- Job: carry 300 W from a processor lid, 72 x 51 mm, up to a porous copper sheet, 53 x 42 mm, on which dielectric liquid boils.
- The sheet is sintered on at 900 °C, before anything else is attached.
- Datum: centre of the floor of a pocket in an aluminium frame, z = 0, with z positive towards the lid. The pocket is 83.8 x 57.8 mm with R3.4 corners and ends at z = 4.
- The floor has a 69 x 49 mm window. Round it, the frame presses with up to 1,300 N.
- The lid face must lie at least 0.5 mm beyond the pocket's mouth, flat within 0.05 mm.
- M2.5 threads in the floor at (±37.25, ±18), 4.8 mm deep, take M2.5 x 6 cap screws at 0.2 N m (heads 4.5 mm across, 2.5 mm high).
- The assembly warms by 40 K and must not bow.
- Yearly need: 1,000.

Copper suits both the heat and the sintering. I cut it from plate, 83 x 57 mm with R3 corners, which leaves 0.4 mm all round in the pocket.

The screws settle the thickness. Their seats are 3 mm deep, so the heads lie 0.5 mm below the lid face, and 2 mm of copper remains under them. That makes 5 mm, puts 4 mm of screw in the thread and brings the face 1 mm out of the pocket. The mean drop through it is 300 x 0.005/(390 x 0.00223) = 1.7 K.

Firing leaves the copper soft, at about 60 MPa. A screw at 0.2 N m pulls about 400 N, which is 43 MPa under its head. The 2.9 mm holes let copper and aluminium slip as they warm.

Firing can also warp the plate, so the seats are cut and the lid face skimmed afterwards, dry, to keep oil out of the pores. The lid face's edges are broken by 0.2 mm.

The model, in CadQuery:

```python
"""Spreader. Copper plate that carries the heat from the lid to the porous sheet.

The lid face is z = 0 and the pocket floor z = 5: z runs away from the lid, opposite to the brief's.
"""

import cadquery as cq

RIM_L = 80
WINDOW_L = 69
EDGE_BREAK = 0.2
SPREADER_L, SPREADER_W, SPREADER_T, SPREADER_R = 83, 57, 5, 3
SCREW_Y = 18
SCREW_HOLE_D, SCREW_SEAT_D, SCREW_SEAT_DEPTH = 2.9, 5, 3
SCREW_X = (RIM_L + WINDOW_L) / 4
SCREW_PLACES = [(x, y) for x in (-SCREW_X, SCREW_X) for y in (-SCREW_Y, SCREW_Y)]

spreader = (
    cq.Workplane("XY")
    .box(SPREADER_L, SPREADER_W, SPREADER_T, centered=(True, True, False))
    .edges("|Z")
    .fillet(SPREADER_R)
    .faces("<Z")
    .workplane(origin=(0, 0, 0))
    .pushPoints(SCREW_PLACES)
    .cboreHole(SCREW_HOLE_D, SCREW_SEAT_D, SCREW_SEAT_DEPTH)
    .faces("<Z")
    .edges()
    .chamfer(EDGE_BREAK)
)

result = spreader
```
